We need the piece that swings a robot's forearm about the elbow. Its datum is the elbow's axis, along y, with the forearm hanging: x forward, z up. The elbow module's output faces +y at y = 32, with a 14 mm hollow spigot, six M4 threads on 25 mm, and holes for two 4 mm dowels on 27 mm along z. The upper arm's cover, 39 mm in radius, reaches y = 31. The forearm module hangs on the line x = -20, y = 0. It is 38 mm across, its back is at z = -72, and it has four M3 threads on 28 mm. A 3.5 mm cable comes out of the elbow's shaft and must enter the forearm module's hollow shaft from above. The elbow gives 60 N m at its peak, and side loads on the hand bend the piece with up to 50 N m. A cover needs a hold on the side toward -y. Quantity: 600 a year.

Output and forearm module stand at right angles, so the shape is an angle: a 6 mm wall on the output and a 6 mm foot, 34 mm wide, over the module. The wall starts at y = 32, 1 mm clear of the upper arm's cover, and the foot's top at z = -66 swings well outside its 39 mm radius.

The cable passes through the output's bore, back through a 14 mm hole in the wall, and down through a 10 mm hole in the foot. That wall hole sets the material. Beside it 25 mm of width remains, and 50 N m sideways gives 50,000 / (25 × 6² / 6) = 333 MPa. 7075 bears about 500. The piece is milled from the solid.

The M4 heads are sunk 3 mm into the wall. The dowel holes are reamed for a press fit, so the pins go in before the bracket meets the module. An M3 thread in the foot's far edge takes a cover.

The part in CadQuery (millimetres):

```python
"""Elbow bracket."""

import math
import cadquery as cq

ELBOW_X = 20
PITCH = {2: 0.4, 2.5: 0.45, 3: 0.5, 4: 0.7, 5: 0.8, 6: 1, 8: 1.25}
CLEARANCE = {2: 2.4, 2.5: 2.9, 3: 3.4, 4: 4.5, 5: 5.5, 6: 6.6, 8: 9}
COUNTERBORE = {2: 4.4, 2.5: 5.2, 3: 6.2, 4: 7.8, 5: 9.5, 6: 11}
LEAD_IN = 0.5
SEAT = 0.02

# Arm servo
ARM_OUT = 8
ARM_SPIGOT = 14
ARM_LINK_M = 4
ARM_LINK_CIRCLE = 25
ARM_DOWEL = 4
ARM_DOWEL_CIRCLE = 27
# Wrist servo
WRIST_REAR_CIRCLE = 28

CHEEK = 6
ELBOW_FACE = 24
ELBOW_BASE = -72
ELBOW_LEAD = (-17.5, -49)
ELBOW_ANCHOR = (-ELBOW_X, ELBOW_BASE + 3)
EYE = 20  # radius of the cheek round the arm servo's output

face = ELBOW_FACE + ARM_OUT
back, front = -ELBOW_X - 17, -ELBOW_X + 17


def on_eye(angle):
    """The point (x, z) of the cheek's round end at an angle."""
    return EYE * math.cos(angle), EYE * math.sin(angle)


# the cheek's flanks run tangentially from its round end to the corners of its foot
shoulder = ELBOW_BASE + 14
start = math.atan2(ELBOW_BASE, front) + math.acos(EYE / math.hypot(front, ELBOW_BASE))
end = math.atan2(shoulder, back) - math.acos(EYE / math.hypot(back, shoulder)) + math.tau

base = (
    cq.Workplane("XY", origin=(-ELBOW_X, 0, ELBOW_BASE))
    .center(0, (face + CHEEK - 20) / 2)
    .rect(front - back, face + CHEEK + 20)
    .extrude(CHEEK)
    .edges("|Z and <Y")
    .fillet(10)
)
cheek = (
    cq.Workplane("XZ", origin=(0, face + CHEEK, 0))
    .moveTo(*on_eye(start))
    .threePointArc(on_eye((start + end) / 2), on_eye(end))
    .lineTo(back, shoulder)
    .lineTo(back, ELBOW_BASE)
    .lineTo(front, ELBOW_BASE)
    .close()
    .extrude(CHEEK)
)
bracket = base.union(cheek)

inside = cq.Workplane("XZ", origin=(0, face, 0))
outside = cq.Workplane("ZX", origin=(0, face + CHEEK, 0))
floor = cq.Workplane("XY", origin=(-ELBOW_X, 0, ELBOW_BASE + CHEEK))

# the spigot's bore, with a lead-in at its mouth
bracket = (
    bracket.copyWorkplane(inside)
    .pushPoints([(0, 0)])
    .hole(ARM_SPIGOT, CHEEK)
    .edges(cq.selectors.NearestToPointSelector((0, face, 0)))
    .chamfer(LEAD_IN)
)

# the holes for the screws and dowels of the arm servo's output
bracket = (
    bracket.copyWorkplane(outside)
    .polarArray(ARM_LINK_CIRCLE / 2, 30, 360, 6)
    .cboreHole(CLEARANCE[ARM_LINK_M], COUNTERBORE[ARM_LINK_M], CHEEK - 3, CHEEK)
)
bracket = (
    bracket.copyWorkplane(outside)
    .polarArray(ARM_DOWEL_CIRCLE / 2, 0, 360, 2)
    .hole(ARM_DOWEL - SEAT, CHEEK)  # a bought module's dowels are pressed into the link
)

# the screws' holes for the back of the wrist servo, and the opening between them
bracket = (
    bracket.copyWorkplane(floor)
    .polarArray(WRIST_REAR_CIRCLE / 2, 45, 360, 4)
    .hole(CLEARANCE[3], CHEEK)
)
bracket = bracket.copyWorkplane(floor).pushPoints([(0, 0)]).hole(10, CHEEK)

bracket = bracket.copyWorkplane(inside).pushPoints([ELBOW_LEAD]).hole(ARM_SPIGOT, CHEEK)

# tapped hole; its core hole runs on for two pitches
bracket = (
    bracket.copyWorkplane(cq.Workplane("XZ", origin=(0, -20, 0)))
    .pushPoints([ELBOW_ANCHOR])
    .cboreHole(3 - PITCH[3], 3, 7, 7 + 2 * PITCH[3])
)

result = bracket
```
